Please design the beam that holds the upper ends of three breaker poles. Datum: x = 0 at the middle pole, y = 0 at the frame's pole-side face with y running into the frame, z up from the floor.

- **Posts:** three insulating posts stand on the face y = 0 at x = -250, 0 and 250, z = 607. Each has a flat foot of 80 mm diameter and a central M16 thread.
- **Sides:** the side plates' front flanges, 4 mm thick from y = 0, end at x = ±280.
- **Below:** two uprights, y = 0 to 40, reach up to z = 533.
- **Behind:** the mechanism's feet lie on the plane y = 40.
- **Damper shelf:** 50 mm wide, centred on x = -188. It starts at y = 10 and needs a seat at z = 538. A strut takes the damper's blow.

Each post pulls outward with 1.9 kN. A short circuit adds 133 N m at a foot, about a vertical axis. Stay below z = 690, where the pushrods pass. 500 a year.

Three posts pull on a 560 mm span, and only 40 mm of depth is free behind their face. I fold a channel from 5 mm S235, laser-cut with its three 17.5 mm holes, and weld it between the side plates' flanges.

The pull bends the middle with 323 N m and a short circuit adds up to 133. Through the middle hole the channel has 4,100 mm³, so 456 N m gives about 111 MPa. A flat 5 mm strip has 450 mm³ there. The pull alone would put about 720 MPa into it, far past yield.

The height of 125 mm comes from the feet. With 10 mm outside bend radii the face is flat from z = 543 to 648, and the feet cover 567 to 647. The outer feet reach x = ±290, 10 mm past the beam's ends and across its welds to the flanges. Both welds must be ground flush with y = 0 before the posts are bolted on, or the feet rock on the beads.

The lower flange stands on the uprights at z = 533, and its upper side is the shelf's seat at 538. The inside bend ends at y = 10, where the shelf begins. Both flanges stop at y = 40, level with the mechanism's feet.

The part in OpenSCAD (millimetres):

```openscad
// Upper beam. z = 0 is its underside, 533 above the floor; x and y are the brief's.

$fn = 96;

CLEAR_16 = 17.5;  // ISO 273
FRAME_X = 310;
FLANGE = 30;
WINDOW_X = FRAME_X - FLANGE;
BEAM_H = 125;
BEAM_DEPTH = 40;
BEAM_T = 5;
UPPER_BEAM_Z = 533;
POLE_PITCH = 250;
POLES = [-POLE_PITCH, 0, POLE_PITCH];
CONTACT_Z = 440;
STAY_LENGTH = 250;
SEAT_Z = STAY_LENGTH / 2;
UPPER_Z = CONTACT_Z + SEAT_Z;
POST_H = 42;

post_height = UPPER_Z + POST_H - UPPER_BEAM_Z;
eps = 0.01;

// A rectangle with its two corners on y = 0 rounded.
module round_backed(width, leg, r) {
    hull() {
        for (x = [r, width - r])
            translate([x, r]) circle(r);
        translate([0, r]) square([width, leg - r]);
    }
}

// A folded U: its back runs from 0 to width, and the inner radius is one thickness.
module folded_section(width, leg, t) {
    difference() {
        round_backed(width, leg, 2 * t);
        translate([t, t]) round_backed(width - 2 * t, leg - t + eps, t);
    }
}

difference() {
    rotate([0, -90, 0])
        linear_extrude(2 * WINDOW_X, center = true)
            folded_section(BEAM_H, BEAM_DEPTH, BEAM_T);
    for (x = POLES)
        translate([x, -eps, post_height])
            rotate([-90, 0, 0])
                cylinder(d = CLEAR_16, h = BEAM_T + 2 * eps);
}
```
